- When a robot base hits something with a front corner, this part ends the bumper's travel there. It also carries the bumper's switch.
- Datum: x outward from the centreline, y rearward from the drive axle, z from the floor (mm).
- Hangs under a steel bridge: underside z 84, outer edge x 86; M6 screws from above at x 77, y −186 and −138.
- Holds a post, 10 in diameter and 40 long, hanging at (179, −177) on an M6 screw from below. The bumper's pad pushes it rearward at z 53.5 with up to 436 N, when both drives push at their peak.
- Switch lies on top at z 84: two M2 screws at x 107.25 and 116.75, y −195.
- A caster's plate fills x 90 to 154 behind y −182, at the same height; it rises and falls with its suspension.
- One is needed on each side, mirrored: 3,000 a year.

The post stands 93 mm outboard of the bridge's edge, so this is a cantilever that must pass ahead of the caster's plate. I cut it flat from 6.35 mm S355 by laser and tap its holes. The M2 threads' 1.6 mm cores are too fine for a laser in plate this thick, so I drill those two. With no bends and with through threads, it turns over to serve the other side.

- **Leg.** It is 18 mm wide, under the bridge, and leaves 4 mm to the caster's plate. Its two M6 threads are 48 mm apart.
- **Arm.** It is 15 mm wide, from y −204 to −189, which leaves 7 mm to the plate behind it when that is level. At its root 436 N × 93 mm = 40.5 N m bends a section of 238 mm³: 170 MPa.
- **Twist.** The push comes about 27 mm below the arm's middle. That adds 12 N m of torsion, about 77 MPa of shear. Together this makes about 216 MPa, below the 355 MPa yield. A blow at speed isn't in these sums and can bend the arm, so look at it after a hard hit, and replace it if it is bent.
- **End.** The arm angles back to an eye round the post's thread.

The part in build123d (millimetres):

```python
"""Bumper stop. The left one: a leg under the front bridge, and an arm that passes ahead of the caster's plate. Turned over, it is the right one.

x and y are the brief's; z = 0 is the part's underside, 77.65 above the floor."""

from build123d import *

BUMPER_TRAVEL = 5
FLOOR_TOP = 34
CASTER_H = 84
GUIDE = (22, 51, CASTER_H - FLOOR_TOP)
CUSHION = (GUIDE[0], 46, 4)
CORNER_PAD = (9, 38, CUSHION[2])
CORNER_X = 179
CORNER_Y = -191
STOP_POST = (10, 6.4, 40)
STOP_T, STOP_LEG_X, STOP_YS, STOP_KNEE_X, STOP_SCREW_YS = 6.35, (68, 86), (-204, -189, -130), 158, (-186, -138)
STOP_POST_Y = CORNER_Y + CORNER_PAD[2] + BUMPER_TRAVEL + STOP_POST[0] / 2
SWITCH_X = 112
SWITCH_Y = -195
SWITCH_PITCH = 9.5
SIDES = (-1, 1)


def both(points):
    """The points and their mirror images about x = 0."""
    return [(side * p[0], *p[1:]) for p in points for side in SIDES]


def discs(points, d):
    """A sketch of round holes or bosses."""
    with BuildSketch() as sketch:
        with Locations(*points):
            Circle(d / 2)
    return sketch.sketch


def outline(points, radii=0):
    """A polygon with one radius at every corner, or a radius for each."""
    radii = radii if isinstance(radii, (list, tuple)) else [radii] * len(points)
    turns_left = sum(a[0] * b[1] - a[1] * b[0] for a, b in zip(points, [*points[1:], points[0]])) > 0
    with BuildSketch() as sketch:
        Polygon(*(points if turns_left else points[::-1]), align=None)
        for point, radius in zip(points, radii):
            if radius:
                fillet(sketch.vertices().sort_by_distance(point)[0], radius)
    return sketch.sketch


STOP_SCREWS = both([(sum(STOP_LEG_X) / 2, y) for y in STOP_SCREW_YS])
STOP_POSTS = both([(CORNER_X, STOP_POST_Y)])
SWITCH_SCREWS = [(s * SWITCH_X + k * SWITCH_PITCH / 2, SWITCH_Y) for s in SIDES for k in SIDES]

(inner, outer), (front, back, heel), (x, y), eye = STOP_LEG_X, STOP_YS, STOP_POSTS[1], STOP_POST[0] / 2 + 2
points = [(inner, front), (STOP_KNEE_X, front), (x + eye, y - eye / 2), (x + eye, y + eye), (x - eye / 2, y + eye), (STOP_KNEE_X, back), (outer, back), (outer, heel), (inner, heel)]
with BuildPart() as part:
    with BuildSketch():
        add(outline(points, [3, 20, 6, 6, 6, 6, 5, 3, 3]))
        add([discs(STOP_SCREWS + STOP_POSTS, 6), discs(SWITCH_SCREWS, 2)], mode=Mode.SUBTRACT)
    extrude(amount=STOP_T)

result = part.part
```
